Behind each rear wheel of a small outdoor robot hangs a splash plate, 2 mm aluminium sheet. This piece ties its top edge to the deck so that it can't flap.
- Datum: the line where the plate's front face meets the deck's underside.
- Splash plate: upright, from 5 to 217 mm below the deck; the piece joins its front face.
- Deck: 15 mm plywood, solid only from 5 to 43 mm ahead of the datum; two 4.2 mm wood screws go up into it, 21 mm ahead and 74 mm apart.
- Room along the plate: 126 mm, between another brace and a folded edge.
- Load: a 50 N knock, fore or aft, 110 mm below the deck.
- Spray, grit and vibration.
- Two per robot, 80 a year; the same piece should serve left and right.

An angle is enough: one leg up against the plywood, the other down the plate. I cut and bend it from 3 mm 5052-H32, which welds to the plate and is coated with it.

The knock makes 50 × 0.11 = 5.5 N m. Pushed forward, the angle pries on its free edge, 15 mm from the screws, so each of the two pulls about 180 N, which suits a short wood screw in plywood. Across the 101 × 3 mm that the screw holes leave, the same moment gives about 36 MPa, acceptable even where the weld has softened it.

Both legs are 36 mm. The level one ends within the solid strip of plywood, and the upright one gives a long enough edge to weld. At 110 mm the piece nearly fills the room along the plate and so holds more of its edge. The two 4.5 mm holes lie symmetrically about its middle, so there is no left or right.

The model, in build123d:

```python
"""Splash cleat. Ties the splash plate's top edge to the deck. x runs aft and z up from the ground, so the brief's datum lies at x = 813, z = 324; y = 0 is the piece's middle."""

import math
from build123d import *

DECK_TOP, FACING_T, PLY_T, SHEET = 340, 1, 15, 2
FRAME_TOP = DECK_TOP - FACING_T - PLY_T
ARCH_Z = 285  # top of the wheel arch in the skirt; it doesn't shape this piece
REAR_SKIRT = [(606, FRAME_TOP), (606, ARCH_Z), (686, ARCH_Z), (790, 178), (790, 102), (815, 102), (815, FRAME_TOP)]
BRACE_T = 3
SPLASH_CLEAT_Y = (258, 368)
SPLASH_CLEAT_LEG = 36
SPLASH_SCREWS = [(792, 276), (792, 350)]
DOWN = Vector(0, 0, -1)
SIDE = Plane(origin=(0, 0, 0), x_dir=(1, 0, 0), z_dir=(0, -1, 0))  # sketch in x and z, extruded toward -y
CUT = Mode.SUBTRACT


def outline(points, r=0):
    """A face through corners (x, y), each rounded by r or by its own third number."""
    corners, runs = [Vector(p[0], p[1]) for p in points], []
    for k, p in enumerate(corners):
        radius = points[k][2] if len(points[k]) > 2 else r
        a, b = (corners[k - 1] - p).normalized(), (corners[(k + 1) % len(corners)] - p).normalized()
        half = math.radians(a.get_angle(b)) / 2
        runs.append((p + a * (radius / math.tan(half)), p + (a + b).normalized() * (radius / math.sin(half) - radius), p + b * (radius / math.tan(half))) if radius else (p,))
    edges = []
    for run, following in zip(runs, runs[1:] + runs[:1]):
        edges += [Edge.make_three_point_arc(*run)] if len(run) > 1 else []
        edges += [Edge.make_line(run[-1], following[0])] if (run[-1] - following[0]).length > 1e-5 else []
    return Face(Wire(edges))


def bent(path, t, r):
    """The section of a strip of thickness t that lies to the right of path, with inside bend radius r."""
    p = [Vector(*q) for q in path]
    ways = [(b - a).normalized() for a, b in zip(p, p[1:])]
    right = [Vector(w.Y, -w.X) for w in ways]
    near, far = [(p[0].X, p[0].Y, 0)], [(*tuple(p[0] + right[0] * t)[:2], 0)]
    for k in range(1, len(p) - 1):
        clockwise = ways[k - 1].cross(ways[k]).Z < 0
        q = p[k] + (right[k - 1] + right[k]) * (t / (1 + right[k - 1].dot(right[k])))
        near.append((p[k].X, p[k].Y, r + t * clockwise))
        far.append((q.X, q.Y, r + t * (not clockwise)))
    return outline([*near, (p[-1].X, p[-1].Y, 0), (*tuple(p[-1] + right[-1] * t)[:2], 0), *far[::-1]])


def slab(face, start, stop, plane=Plane.XY, mode=Mode.ADD):
    """Extrudes a sketch on plane from one height to another."""
    return extrude(plane.offset(start) * face, stop - start, dir=plane.z_dir, mode=mode)


def pegs(points, way, d, length, mode=Mode.ADD):
    add([Solid.make_cylinder(d / 2, length, Plane(origin=Vector(p), z_dir=way)) for p in points], mode=mode)


def holes(points, way, d, depth):
    """Holes that start at points and run along way."""
    pegs(points, way, d, depth, CUT)


face, (y0, y1) = REAR_SKIRT[-1][0] - SHEET, SPLASH_CLEAT_Y
with BuildPart() as part:
    slab(bent([(face - SPLASH_CLEAT_LEG, FRAME_TOP), (face, FRAME_TOP), (face, FRAME_TOP - SPLASH_CLEAT_LEG)], BRACE_T, BRACE_T), (y0 - y1) / 2, (y1 - y0) / 2, SIDE)
    holes([(x, y - (y0 + y1) / 2, FRAME_TOP) for x, y in SPLASH_SCREWS], DOWN, 4.5, BRACE_T)

result = part.part
```
